A robot vacuum's range finder spins at 300 rpm on top of the robot; this piece holds everything that stands still. Origin: spin axis, at the faces of three bosses above; z up, mm.

- Bosses at radius 46, at 35, 125 and 235 degrees; screws 2.2 from below.
- Bearing 20 x 32 x 7, from z 1 to 8, bonded.
- Fixed coil, 6 inside, 12 outside, z 2 to 8; its two wires pass down at y -5.6.
- Data come as light down the axis to a receiver under 5 wide, on a board below. Board screws 2.2 at (±8.5, -19.4).
- Belt motor at (54, 0), below: boss 6.4, two M2 screws 16 apart along y.
- Light gate, 7 x 3.4, on z 0 at (-25.4, 0).
- Turning parts: above z 1 from radius 6.4 to the bearing; above z 9 from the bearing to radius 24.5; above z 1.2 beyond that.
- Battery bay below z -5.
- No metal near the coils besides the bearing; 60,000 a year.

One moulding sets bearing, motor and coil to each other, so the belt needs no adjusting. It is PA6: it does not disturb the coils, and it takes thread-forming screws without cracking.

A rib on the plate places the light gate. On a flat plate the gate could be glued on askew or off its radius, and the turning teeth have little more than 0.5 mm to spare in its slot. The rib is 7.2 x 3.6 mm inside, which leaves the gate 0.1 mm of play all round. It is 1 mm thick and 0.8 mm high, and so stays 0.4 mm below the turning parts. The gate's leads leave its outer end only 0.6 mm above the plate, where a closed rib would be in their way, so the rib has a gap of 2 mm there.

A 2 mm plate lies under the bosses, shaped as a band round the spin axis and the motor, with an ear for each screw. That leaves 3 mm above the battery's bay for the board.

The bearing's seat is 32.16 mm wide and 6 mm deep, with a shoulder below. The 0.08 mm gap all round is for the adhesive, so no press fit can squeeze the thin bearing.

In the middle stands a post, 5.92 mm thick, that centres the coil. It is hollow, with a 3 mm bore that narrows slightly upward, and the light falls through it to a 5 mm recess for the receiver. The board's screws enter two blind bosses beside the seat, low enough to stay under the turning parts.

The part in CadQuery (millimetres):

```python
"""Lidar base. The faces of the three bosses, z 0 in the brief, lie at z 58 here; x and y are the same."""

from math import acos, atan2, cos, degrees, dist, radians, sin, tan
import cadquery as cq

WALL = 2
DRAFT = 1
DEEP_DRAFT = 0.6
PILOT_S = 1.75
CLEAR_S = 2.4
BOSS_S = 4.8


def pair(x, y):
    return [(x, y), (-x, y)]


def polar(r, angle, centre=(0, 0)):
    return (centre[0] + r * cos(radians(angle)), centre[1] + r * sin(radians(angle)))


def bearing_to(a, b):
    return degrees(atan2(b[1] - a[1], b[0] - a[0]))


LIDAR_SCREWS = [polar(46, a) for a in (35, 125, 235)]
Z_LIDAR = 56
Z_BEARING = 59
Z_TABLE = 69
LIDAR_MOTOR = (54, 0)
LIDAR_BOARD_SCREWS = pair(8.5, -19.4)
COIL_PADS = (0, -5.6)
LIGHT_GATE = (-25.4, 0)
LIGHT_GATE_ROOM = (7.2, 3.6)  # the gate is 7 x 3.4
MOTOR_300 = (24.4, 12.5, 2, 10.2, 6.4, 1.6, 16, 2)


def level(z):
    return cq.Workplane("XY", origin=(0, 0, z))


def band_round(circles):
    """The outline of a band drawn anticlockwise round circles (centre, radius)."""
    ways = [bearing_to(a, b) - degrees(acos((ra - rb) / dist(a, b))) for (a, ra), (b, rb) in zip(circles, circles[1:] + circles[:1])]
    outline = level(Z_LIDAR).moveTo(*polar(circles[0][1], ways[-1], circles[0][0]))
    for k, (c, r) in enumerate(circles):
        following, radius = circles[(k + 1) % len(circles)]
        middle = ways[k - 1] + (ways[k] - ways[k - 1]) % 360 / 2
        outline = outline.threePointArc(polar(r, middle, c), polar(r, ways[k], c)).lineTo(*polar(radius, ways[k], following))
    return outline.close()


def spun(profile):
    """A profile in (radius, z), revolved about z."""
    return cq.Workplane("XZ").polyline(profile).close().revolve(360, (0, 0, 0), (0, 1, 0))


def motor_holes(motor, at, turn):
    return [polar(motor[6] / 2, turn + a, at) for a in (0, 180)]


top = Z_LIDAR + WALL
p = band_round([((0, 0), 31), (LIDAR_MOTOR, 14)]).extrude(WALL)
for at in LIDAR_SCREWS:
    p = p.union(band_round([(at, 3.6), (polar(24, bearing_to((0, 0), at)), 7)]).extrude(WALL))

# seat of bearing 6804, with room for its adhesive
p = p.union(spun([(14.4, top), (18, top), (17.8, Z_BEARING + 6.5), (16.5, Z_BEARING + 6.5), (16.08, Z_BEARING + 6), (16.08, Z_BEARING), (14.4, Z_BEARING)]))
p = p.union(spun([(0, top), (4.2, top), (4.2, Z_BEARING + 1), (2.96, Z_BEARING + 1), (2.96, Z_BEARING + 6.5), (2.6, Z_BEARING + 7), (0, Z_BEARING + 7)]))
p = p.union(level(top).pushPoints(LIDAR_BOARD_SCREWS).circle(BOSS_S / 2).extrude(4.4, taper=DRAFT))

# a rib places the light gate, with a gap in its outer end for the gate's leads
length, width = LIGHT_GATE_ROOM
rib_height = 0.8
spread = 2 * rib_height * tan(radians(DRAFT))  # the room and the gap widen upward
room = level(top + rib_height).center(*LIGHT_GATE).rect(length + spread, width + spread).extrude(-rib_height, taper=DRAFT)
lead_gap = (
    level(top + rib_height)
    .center(LIGHT_GATE[0] - length / 2 - 0.5, LIGHT_GATE[1])
    .rect(2 + spread, 2 + spread)
    .extrude(-rib_height, taper=DRAFT)
)
rib = level(top).center(*LIGHT_GATE).rect(length + 2, width + 2).extrude(rib_height, taper=DRAFT)
p = p.union(rib.cut(room).cut(lead_gap))

# for the light of the data link, and the coil's ends
p = p.cut(level(Z_LIDAR).circle(3 / 2).extrude(Z_TABLE - Z_LIDAR, taper=DEEP_DRAFT))
p = p.cut(level(Z_LIDAR).center(*COIL_PADS).slot2D(6.6, 2.4).extrude(Z_TABLE - Z_LIDAR, taper=DEEP_DRAFT))
p = p.cut(level(Z_LIDAR).circle(5 / 2).extrude(1.8))  # room for the receiver

# cored holes for thread-forming screws
p = p.cut(level(Z_LIDAR).pushPoints(LIDAR_BOARD_SCREWS).circle(PILOT_S / 2).extrude(WALL + 3.2, taper=DEEP_DRAFT))
p = p.cut(level(Z_LIDAR).pushPoints(LIDAR_SCREWS).circle(CLEAR_S / 2).extrude(WALL))

# motor seat
p = p.cut(level(Z_LIDAR).pushPoints([LIDAR_MOTOR]).circle((MOTOR_300[4] + 0.15) / 2).extrude(WALL))
p = p.cut(level(Z_LIDAR).pushPoints(motor_holes(MOTOR_300, LIDAR_MOTOR, 90)).circle((MOTOR_300[7] + 0.25) / 2).extrude(WALL))

result = p
```
